This is the surface on which greasy parts are washed inside a tank. Liquid must drain through it while small parts stay on top. It carries 500 N, or 51 kg, and is lifted out by hand to clear sludge.

Datum: the tops of two ledges along the tank's front and back walls. The walls are 522.6 mm apart, and each ledge reaches 30 mm inward. End stops on the ledges stand 814 mm apart and 15 mm high. The bath, 90 L, reaches 24 mm above the ledges. Above, the tank's mouth narrows to 485 mm from front to back.

Two hat-section ribs, 20 mm high, are spot-welded beneath, running front to back 150 mm either side of the middle. Their brims lie 25 to 40 mm from each rib's centreline. An 80 mm basket stands on top, under a lid crossbar 118 mm above the ledges.

3,000 a year.

The surface must clear the bath with its ribs and still leave room for the basket. Flanges 30 mm deep, turned down to stand on the ledges, do only part of this. The basket has 8 mm over it and the sheet lies 5 mm above the liquid, but the ribs dip 15 mm into it. Flanges deep enough to lift them out would push the basket into the crossbar. Bath, ribs, sheet and basket need 24 + 20 + 1.2 + 80 = 125 mm, and the crossbar is at 118 mm, so no flange depth keeps these ribs out of 90 L. The choice is put to the lead engineer: either the tank is filled only to 6 mm above the ledges, with about 80 L, which leaves the ribs 3 mm clear, or it keeps its 90 L and the ribs stand in the liquid. The lower fill is proposed, as it changes no piece.

It is 1.2 mm DC01, laser-cut and folded, 810 x 500 mm. That leaves 2 mm to the stops at each end. Pushed hard against one wall, it still has 7 mm of ledge under the opposite flange.

At 500 mm it is wider than the 485 mm mouth, so it comes out tilted, front edge first. Two hand slots, 130 x 30 mm, are therefore centred 50 mm in from the front edge. With their centres 500 mm apart, they would reach 5 mm over the rib brims, and a brim's edge would stand where the fingers go. The centres are 520 mm apart, which clears the brims by 5 mm.

Drain holes are 6 mm, small enough to keep most nuts and screws on top. The hand slots, 30 mm wide, would let them through, so small parts must be washed in the basket, which has 6 mm holes too. At a 50 mm pitch the shelf's drain holes miss the rib brims, where they would be blocked. The cut edges are brushed, because bare hands go through the slots.

CAD program (CadQuery, mm):

```python
"""Work shelf, drawn upside down.

z = 0 is its top, which in use lies 30 mm above the ledges. Its front edge is at +y.
"""

import cadquery as cq

SHEET = 1.2
SEAM = 0.2  # flanges stop this short of each other at a corner
RACK_L = 810
RACK_W = 500
RACK_H = 30
HAND_SLOT, HAND_SLOTS = (100, 30), 520  # far enough apart to clear the rib brims
DRAIN_HOLE = 6
RACK_PITCH = 50


def folded(t, length):
    """A strip along x, bent up from z = 0 to a wall that stands on y = 0."""
    return (
        cq.Workplane("YZ")
        .moveTo(0, 3 * t)
        .lineTo(0, 2 * t)
        .tangentArcPoint((2 * t, 0), relative=False)
        .lineTo(3 * t, 0)
        .lineTo(3 * t, t)
        .lineTo(2 * t, t)
        .tangentArcPoint((t, 2 * t), relative=False)
        .lineTo(t, 3 * t)
        .close()
        .extrude(length / 2, both=True)
    )


def pan(length, width, height):
    """A panel with flanges folded up."""
    t = SHEET
    part = cq.Workplane("XY").box(length - 4 * t, width - 4 * t, t, centered=(True, True, False))
    for side in (0, 90, 180, 270):
        along, across = (width, length) if side % 180 else (length, width)
        wall = (
            cq.Workplane("XY")
            .box(along - 2 * (t + SEAM), t, height - 2 * t, centered=(True, False, False))
            .translate((0, 0, 2 * t))
        )
        flange = folded(t, along - 4 * t).union(wall)
        part = part.union(
            flange.translate((0, -across / 2, 0)).rotate((0, 0, 0), (0, 0, 1), side)
        )
    return part


def drained_pan(length, width, height, pitch):
    holes = (
        cq.Workplane("XY")
        .rarray(pitch, pitch, round(length / pitch) - 1, round(width / pitch) - 1)
        .circle(DRAIN_HOLE / 2)
        .extrude(SHEET)
    )
    return pan(length, width, height).cut(holes)


# hand slots at the front edge, which is lifted first
hand_slots = (
    cq.Workplane("XY")
    .pushPoints([(x, RACK_W / 2 - RACK_PITCH) for x in (-HAND_SLOTS / 2, HAND_SLOTS / 2)])
    .slot2D(HAND_SLOT[0] + HAND_SLOT[1], HAND_SLOT[1])
    .extrude(SHEET)
)

shelf = drained_pan(RACK_L, RACK_W, RACK_H, RACK_PITCH).cut(hand_slots)

result = shelf
```
